A cover is needed for the round service opening at a robot arm's shoulder, 1,000 a year. Behind it are the joint's screws and a loop of cable, which a fitter must be able to reach again.

The opening is 62 mm across and lies in a shallow recess 66.4 mm wide. The arm's back is rounded: the recess floor lies 1.5 mm below its crown, but the wall round the recess is only 0.7 to 0.9 mm high. Taking the recess floor as datum, the opening's bore runs 1.8 mm inward, with a 0.3 mm chamfer at its mouth; behind that the bore is 0.8 mm larger in radius for another 4 mm. The cover carries no load beyond wiping and an occasional knock, but it must keep steam, fat and splashes out to IP54 and hold while the arm moves at full speed.

A light, closed cover that snaps in and comes out again suits injection-moulded ABS.

The top is a shallow dome 66 mm across and 4 mm high, with a wall of 1.6 mm. A skirt 3.6 mm deep enters the opening with 0.15 mm of play all round. Its groove holds an O-ring of 1 mm cord. The space from groove to bore is 0.8 mm, so the ring is squeezed by a fifth.

Four barbs, each about 6 mm long round the rim, reach 0.3 mm past the edge of the bore and snap behind it. Their leading faces are long and gentle for pushing in. Their backs slope at 45°, so the cap lifts out without breaking them. A notch 5 mm wide in the rim takes a blade.

Groove and barbs are undercuts on the outside, so the mould needs side slides. The inside stays open to a plain core.

CAD program (CadQuery, mm):

```python
"""Shoulder cap. Crowned cover over a pitch joint's screws. An O-ring seals it, and its barbs snap under the link's rim; their backs slope, so that a blade lifts it."""

import math
import cadquery as cq

GLAND = (1.6, 1.4)  # the O-ring's groove: diameter below the bore that is sealed, and width
CAP_D = 66
CAP_RIM, CAP_T, CAP_H, CAP_SEAL_Z, CAP_SKIRT, CAP_PLAY = 2, 1.6, 3.2, -0.9, 3.6, 0.15
BARB = 0.3
BARB_Z = -1.8
BARB_W = 5
BARB_ANGLE = 35
OPENING = CAP_D - 2 * CAP_RIM


def crown_middle(top, x, z):
    """Middle of the arc that leaves the axis level at height top and ends at (x, z)."""
    half = math.atan2(top - z, x)
    radius = x / math.sin(2 * half)
    return radius * math.sin(half), top - radius * (1 - math.cos(half))


r, skirt, tip, crown = CAP_D / 2, OPENING / 2 - CAP_PLAY, OPENING / 2 + BARB, CAP_H + 0.8
depth, width = GLAND
root, top, bottom = (OPENING - depth) / 2, CAP_SEAL_Z + width / 2, CAP_SEAL_Z - width / 2

barb_strips = (
    cq.Workplane("XY")
    .rarray(2 * skirt * math.sin(math.radians(BARB_ANGLE)), 1, 2, 1)
    .rect(BARB_W, CAP_D)
    .extrude(-CAP_SKIRT)
)
barbs = (
    cq.Workplane("XZ")
    .polyline([(root, BARB_Z + CAP_PLAY), (skirt, BARB_Z + CAP_PLAY), (tip, BARB_Z - BARB), (tip, BARB_Z - BARB - 0.2), (skirt - 0.2, -CAP_SKIRT), (root, -CAP_SKIRT)])
    .close()
    .revolve(360, (0, 0, 0), (0, 1, 0))
    .intersect(barb_strips)
)

# for the blade that lifts the cap
cap_notch = cq.Workplane("XY").box(5, CAP_RIM, 1.6, centered=(True, False, False)).translate((0, CAP_D / 2 - 1.2, 0))

cap = (
    cq.Workplane("XZ")
    .moveTo(0, crown)
    .threePointArc(crown_middle(crown, r - 0.8, CAP_H), (r - 0.8, CAP_H))
    .polyline([(r - 0.1, CAP_H - 0.7), (r, 0), (skirt, 0), (skirt, top), (root, top), (root, bottom), (skirt, bottom), (skirt, 0.4 - CAP_SKIRT),
               (skirt - 0.2, -CAP_SKIRT), (root - 0.4, -CAP_SKIRT), (root - 1, bottom), (root - 1.1, CAP_H - CAP_T - 0.4), (root - 1.5, CAP_H - CAP_T)],
              includeCurrent=True)
    .threePointArc(crown_middle(crown - CAP_T, root - 1.5, CAP_H - CAP_T), (0, crown - CAP_T))
    .close()
    .revolve(360, (0, 0, 0), (0, 1, 0))
    .union(barbs)
    .cut(cap_notch)
)

result = cap
```
